On top of a gripper a sprung plate pushes the workpiece into the chuck. Heights are from the head's top face. Three 5.9 mm pins carry the plate, on a 29.5 mm circle at 30, 150 and 270°. Raised, their tops stand at 6.1; they go down 4.3 mm, and there the plate itself must land on the head. Each pin ends in a tongue 4.6 mm wide across the radius and 1.9 high, with an M3 thread for a screw from above; the plate must keep the pin from turning. Jaws 12 mm wide at 90, 210 and 330° stand 1 mm above the head, close to 3.8 mm from the axis, and carry fingers. M5 screws with 8.5 mm heads, on a 56 mm circle in line with the pins, must stay reachable from above. The user's pressure pad screws into the centre with M5; under it a thin cover lies 0.1 mm below the head's top face. The springs push with 12 N at most. 1,500 a year.

Three arms, each over its pin, leave the jaws free between them. They are 9.6 mm wide, with tips on a 39 mm circle, 4.25 mm short of the M5 heads. Waists of 16 mm radius cut the plate back to 8 mm from the axis over each jaw, which gives the fingers room.

The plate is 4.5 mm thick. Underneath, a 24 mm recess, 1.3 deep, clears the jaws by 0.3 mm when the arms land on the head. It leaves 3.2 mm of M5 thread in the centre, so a pad should bear on its shoulder. Its stud may reach 4.5 mm below that shoulder at most, or it strikes the cover before the arms land.

Each pin's tongue sits in a slot 4.66 mm wide, which keeps it from turning. The slot is 1.8 deep, less than the tongue, so the screw clamps the tongue on the slot's floor. The screws are countersunk below the top.

The springs load the plate with only 12 N, but once it has landed it also passes the rest of the push on the work to the head. Even 500 N on the pad would bend the 3.2 mm middle with 500 / 3 × 12 = 2,000 Nmm per arm. That is about 80 MPa over the 15 mm of metal beside the thread, a third of the alloy's yield of some 240 MPa. So light metal is enough: 6061-T6, milled from flat bar in two set-ups.

CAD program (FreeCAD, mm):

```python
"""Star. Heights count from its underside, which is 4.3 above the head's top face when raised, and on it when pressed down."""

import FreeCAD as App
import Part
from FreeCAD import Vector
from math import atan2, cos, pi, radians, sin, sqrt, tan

LEAD_IN = 0.3  # chamfer at the mouth of a seat
RECESSES = (30, 150, 270)
PUSHER_PCD = 29.5
STAR_D, STAR_ARM_W, STAR_T, STAR_EDGE = 39, 9.6, 4.5, 0.2
STAR_WAIST_R, STAR_CORNER_R = 16, 1.5
STAR_RELIEF_D, STAR_RELIEF_H = 24, 1.3  # clears the jaws when the star is down
STAR_THREAD_D, STAR_THREAD_DEPTH = 5, STAR_T  # M5 for the user's pressure pad, which bears on its shoulder
STAR_CLEAR, STAR_SEAT_D, STAR_SEAT_DEPTH, STAR_SINK_D = 3.4, 6.3, 0.6, 6
PIN_D = 5.9
TONGUE_W, TONGUE_H = 4.6, 1.9  # two flats clock the pin in the star and take its screw's torque
PIN_SEAT_L, PIN_SEAT_W, PIN_SEAT_R, PIN_SEAT_DEPTH = PIN_D + 0.06, TONGUE_W + 0.06, 1.1, TONGUE_H - 0.1


def polar(radius, angle, z=0, side=0):
    """The point at that radius along a direction, and that far to its left."""
    c, s = cos(radians(angle)), sin(radians(angle))
    return Vector(radius * c - side * s, radius * s + side * c, z)


def seat(d, depth, lead=LEAD_IN, angle=45):
    """A flat-bottomed hole with a lead-in of that depth."""
    hole = Part.makeCylinder(d / 2, depth, Vector(0, 0, -depth))
    mouth = Part.makeCone(d / 2, d / 2 + 2 * lead * tan(radians(angle)), 2 * lead, Vector(0, 0, -lead))
    return hole.fuse(mouth)


def three_arms(angles, tip_d, width, inner_r, corner_r):
    tip_r, half = tip_d / 2, width / 2
    # Waist arcs, centred midway between the arms
    waist = (half + inner_r) / sin(radians(60))
    waist_end = waist * cos(radians(60))
    # Corner arcs, tangent to the arm's side and to the tip
    side = half - corner_r
    along = sqrt((tip_r - corner_r) ** 2 - side**2)
    scale = tip_r / (tip_r - corner_r)
    middle = (pi / 2 + atan2(side, along)) / 2
    mid_along, mid_side = along + corner_r * cos(middle), side + corner_r * sin(middle)

    edges = []
    for a in angles:
        right = polar(along, a, side=-half)
        tip_right = polar(along * scale, a, side=-side * scale)
        tip_left = polar(along * scale, a, side=side * scale)
        left = polar(along, a, side=half)
        left_end = polar(waist_end, a, side=half)
        edges += [
            Part.LineSegment(polar(waist_end, a, side=-half), right).toShape(),
            Part.Arc(right, polar(mid_along, a, side=-mid_side), tip_right).toShape(),
            Part.Arc(tip_right, polar(tip_r, a), tip_left).toShape(),
            Part.Arc(tip_left, polar(mid_along, a, side=mid_side), left).toShape(),
            Part.LineSegment(left, left_end).toShape(),
            Part.Arc(left_end, polar(waist - inner_r, a + 60), polar(waist_end, a + 120, side=-half)).toShape(),
        ]
    return Part.Face(Part.Wire(edges))


def star_outline():
    return three_arms(RECESSES, STAR_D, STAR_ARM_W, STAR_WAIST_R, STAR_CORNER_R)


star = star_outline().extrude(Vector(0, 0, STAR_T))
star = star.makeChamfer(STAR_EDGE, [e for e in star.Edges if e.CenterOfMass.z > STAR_T - 0.01])
star = star.cut(Part.makeCylinder(STAR_RELIEF_D / 2, STAR_RELIEF_H))
star = star.cut(seat(STAR_THREAD_D, STAR_THREAD_DEPTH, STAR_EDGE).translated(Vector(0, 0, STAR_T)))

# Seats for the pins' tongues, and their screws' countersinks
pin_seat = Part.makeBox(
    PIN_SEAT_L, PIN_SEAT_W, PIN_SEAT_DEPTH, Vector(PUSHER_PCD / 2 - PIN_SEAT_L / 2, -PIN_SEAT_W / 2, 0)
)
upright = [e for e in pin_seat.Edges if abs(e.CenterOfMass.z - PIN_SEAT_DEPTH / 2) < 0.01]
pin_seat = pin_seat.makeFillet(PIN_SEAT_R, upright)
sink_z = STAR_T - STAR_SEAT_DEPTH
sink_h = (STAR_SINK_D - STAR_CLEAR) / 2  # 90 degree countersink
for angle in RECESSES:
    star = star.cut(pin_seat.rotated(Vector(0, 0, 0), Vector(0, 0, 1), angle))
    star = star.cut(Part.makeCylinder(STAR_SEAT_D / 2, STAR_SEAT_DEPTH, polar(PUSHER_PCD / 2, angle, sink_z)))
    star = star.cut(Part.makeCylinder(STAR_CLEAR / 2, STAR_T, polar(PUSHER_PCD / 2, angle)))
    star = star.cut(
        Part.makeCone(STAR_CLEAR / 2, STAR_SINK_D / 2, sink_h, polar(PUSHER_PCD / 2, angle, sink_z - sink_h))
    )

result = star
Part.show(result)
```
